Inside a grapple's tine, a cross wall parts the open bay of the cylinder's rod eye from the closed box below it, so that dirt doesn't pack the box, and it ties the two side plates, 86 mm apart. It starts flush with the outer face of a curved strip that closes the tine's back, lies against that strip's upper end, and runs about 136.6 mm straight in to the curved shell; the rod eye, 50 mm in diameter, has its axis 63 mm above the strip's end. Each side plate offers two blind holes, 12 mm across and 4.5 mm deep, 30 and 100 mm in from the outer face; 600 a year.

The wall itself is a rectangle of 7.94 mm S355 plate, 86 mm wide to fill the space between the sides and about 135.5 mm long. It stops 1.1 mm short of the shell, which is put on later and must seat on the sides, not on this plate. A gap of 0.1 mm would be too small: the pegs can shift 0.25 mm toward the shell in their holes, so the plate could stand 0.15 mm proud and hold the shell off the sides. With 1.1 mm, a plate pushed fully inward still leaves 0.85 mm for errors in cutting and rolling, and only fine grit can pass the slot. Its upper face stays about 30 mm from the rod's eye.

A welder can't measure well inside a narrow tine, so the plate finds its own place. Two pegs on each edge, 8.5 mm wide and 4 mm long, stand in the sides' blind holes. Their corners measure 11.6 mm across, so they drop into 12 mm. Two pegs also fix the angle, which one would not.

The laser cuts everything in one pass. There is no bend and no machined face, and the plate is welded to both sides and to the strip.

CAD program (build123d, mm):

```python
"""Bulkhead."""

from math import atan2, cos, degrees, dist, radians, sin, sqrt
from build123d import *

ROD_PIN = (313, -360)
MEDIUM = 9.53
LIGHT = 7.94
SHELL_T = MEDIUM
SIDE_IN = 43
BOWL, BOWL_R = (-40, -403), 234  # centre and inner radius of the shell's roll
ROLL_TO = -74
POINT_L = 122
SIDE_LOBE, SIDE_NOTCH_AT, SIDE_BELLY = 62, -62, (226, -581)
SIDE_TOE_L, SIDE_TOE_H = POINT_L - 1, 6
STRIP_RECESS = 6
STRIP_START = 3.5
PEG_W = 8.5
PEG_L = 4
BULKHEAD_PEGS = (30, 100)
BULKHEAD_GAP = 1.1  # to the shell; the pegs' play can take 0.25 of it


def polar(centre, r, angle):
    return (centre[0] + r * cos(radians(angle)), centre[1] + r * sin(radians(angle)))


def bearing_of(a, b):
    return degrees(atan2(b[1] - a[1], b[0] - a[0]))


def circle_through(a, b, c):
    arc = Edge.make_three_point_arc(a, b, c)
    return (arc.arc_center.X, arc.arc_center.Y), arc.radius


SHELL_R = BOWL_R + SHELL_T
SIDE_NOTCH = polar(ROD_PIN, SIDE_LOBE, SIDE_NOTCH_AT)
SIDE_TOE = polar(polar(BOWL, SHELL_R + SIDE_TOE_H, ROLL_TO), SIDE_TOE_L, ROLL_TO - 90)
BELLY, BELLY_R = circle_through(SIDE_NOTCH, SIDE_BELLY, SIDE_TOE)
STRIP_R = BELLY_R - STRIP_RECESS - LIGHT
STRIP_AT = bearing_of(BELLY, SIDE_NOTCH) - STRIP_START


def bulkhead_length():
    """From the closing strip's outer face straight in to the shell."""
    turn = radians(STRIP_AT - bearing_of(BELLY, BOWL))
    ahead, aside = dist(BELLY, BOWL) * cos(turn), dist(BELLY, BOWL) * sin(turn)
    return STRIP_R + LIGHT - ahead - max(sqrt(SHELL_R**2 - (aside + t) ** 2) for t in (0, LIGHT)) - BULKHEAD_GAP


with BuildPart() as bulkhead:
    with BuildSketch():
        Rectangle(bulkhead_length(), 2 * SIDE_IN, align=(Align.MAX, Align.CENTER))
        with Locations([(-along, 0) for along in BULKHEAD_PEGS]):
            Rectangle(PEG_W, 2 * (SIDE_IN + PEG_L))
    extrude(amount=LIGHT)

result = bulkhead.part
```
